The combustion engine of a fogger hangs inside a cooling tube of stainless steel, 102 mm outside with a 1 mm wall. At the tube's rear end the engine's round head plate, 4.8 mm thick, is screwed on, and it comes off for cleaning. Your part gives it something to screw to.

Datum: the tube's axis and its rear end. The screws are four M5 x 10 on a 118 mm circle, at 45 degrees to the upright. The head's slots for cooling air reach out to 49 mm from the axis and must stay open. A jacket with a bore of 132.4 mm surrounds everything, and the tube slides into it from behind.

The engine weighs about 3 kg; allow 3 g. It gets hot and it vibrates. 60 a year.

The load is small: 3 kg at 3 g is 90 N on four screws. Heat, thread and room set the shape.

It is a flat ring, laser-cut from 304 like the tube it is welded to, so both grow alike and neither rusts. The bore of 102.2 mm slips over the tube's end and leaves the air slots free. The outside of 131.8 mm slides through the jacket with 0.3 mm to spare all round.

The thickness of 6.35 mm comes from the screws. Past the head plate 5.2 mm of each is left, about one diameter, and all of it finds thread. The M5 holes are tapped right through, so no nut is needed in the narrow gap behind. They keep 4.4 mm of metal toward the outer edge and 5.4 mm toward the bore.

The model, in build123d:

```python
"""Shroud flange."""

import math
from build123d import *

HEAVY = 6.35
SHROUD = (102, 1)
HEAD_R = 66
HEAD_SCREW_R = 59


def polar(radius, degrees, about=(0, 0)):
    return about[0] + radius * math.cos(math.radians(degrees)), about[1] + radius * math.sin(math.radians(degrees))


def ring_of(radius, count, start=0):
    return [polar(radius, start + 360 * k / count) for k in range(count)]


with BuildPart() as plate:
    with BuildSketch():
        Circle(HEAD_R - 0.1)
        Circle(SHROUD[0] / 2 + 0.1, mode=Mode.SUBTRACT)
        with Locations(*ring_of(HEAD_SCREW_R, 4, 45)):
            Circle(2.5, mode=Mode.SUBTRACT)  # M5
    extrude(amount=HEAVY)

result = plate.part
```
